- Carries the link that beats a toy bird's wings, on a servo-driven arm.
- Datum: the arm's link-side face. The arm is 1.6 mm thick with a 3.2 mm hole. A head plate lies 6.5 mm from the datum on the other side.
- The wing link is 1.6 mm thick, 8 mm wide, with a 3.2 mm hole. It must turn freely with no more than 0.3 mm total end play.
- A second link works between this one and the arm. It reaches up to 3.3 mm from the datum, and its edge comes within 3.4 mm of this pin's axis.
- Stall load: 20 N sideways from the wing link.
- Available: M3 nuts 2.4 mm high and M3 lock nuts 4 mm high.
- Yearly need: 10,000.

The second link sets the shape. A 3.5 mm collar lifts the wing link past the 3.3 mm that its neighbour needs. Turned from 5 mm hexagon, the collar is 2.9 mm from axis to corner, inside the 3.4 mm available, and a spanner can hold it.

Above the collar the link runs on a plain 3 mm shank, 1.8 mm long, which leaves 0.2 mm of end play. A 4.6 mm thread beyond it takes the lock nut without pinching the link.

Below the collar a 4.6 mm stud passes the arm and its nut, 4.0 mm together, and ends 1.9 mm short of the head plate. A 2.3 mm relief at its root lets the collar seat flat.

That relief is the weakest section. Ignoring the help of the clamped collar, 20 N at 5.4 mm, the relief's far end, gives 108 / 1.19 = 91 MPa, which free-cutting brass C360 carries. The pin is nickel-plated.

CAD program (CadQuery, mm):

```python
"""Long crank pin."""

import math
import cadquery as cq

M3 = 3
PLAY = 0.1                          # end play on each side of the wing link
LAMINATE = 1.6
STANDOFF_AF = 5
STANDOFF_CHAMFER = 0.4
RELIEF_D, RELIEF_W = 2.3, 1                         # thread run-out at the shoulder
PIVOT_THREAD = 4.6
CRANK_COLLARS, CRANK_STUD = (1.5, 3.5), 4.6         # the arm's two pins: collars for the second link and the wing link, and the stud below each
CRANK_SHANK = LAMINATE + 2 * PLAY


def turned(*outline):
    """A round piece, from the (radius, z) points of its half section."""
    return cq.Workplane("XZ").polyline(outline).close().revolve(360, (0, 0), (0, 1))


def hexagon(af, height, bevel):
    """Hexagon bar on z = 0 with its corners turned off at both ends."""
    corner = af / 2 / math.cos(math.radians(30))
    ends = corner - bevel
    bar = cq.Workplane("XY").polygon(6, 2 * corner).extrude(height)
    return bar.intersect(turned((0, 0), (ends, 0), (ends + 1, 1), (ends + 1, height - 1), (ends, height), (0, height)))


def stud(root, length, relieved=False):
    """A 3 mm stud that stands on z = root; a negative length points down."""
    r, up = M3 / 2, math.copysign(1, length)
    run_out = [(RELIEF_D / 2, 0), (RELIEF_D / 2, RELIEF_W), (r, RELIEF_W)] if relieved else [(r, 0)]
    outline = [(0, 0), *run_out, (r, abs(length) - STANDOFF_CHAMFER), (r - STANDOFF_CHAMFER, abs(length)), (0, abs(length))]
    return turned(*[(x, root + up * z) for x, z in outline])


collar = CRANK_COLLARS[1]

result = (
    hexagon(STANDOFF_AF, collar, STANDOFF_CHAMFER)
    .union(stud(0, -CRANK_STUD, relieved=True))
    .union(stud(collar, CRANK_SHANK + PIVOT_THREAD))
)
```
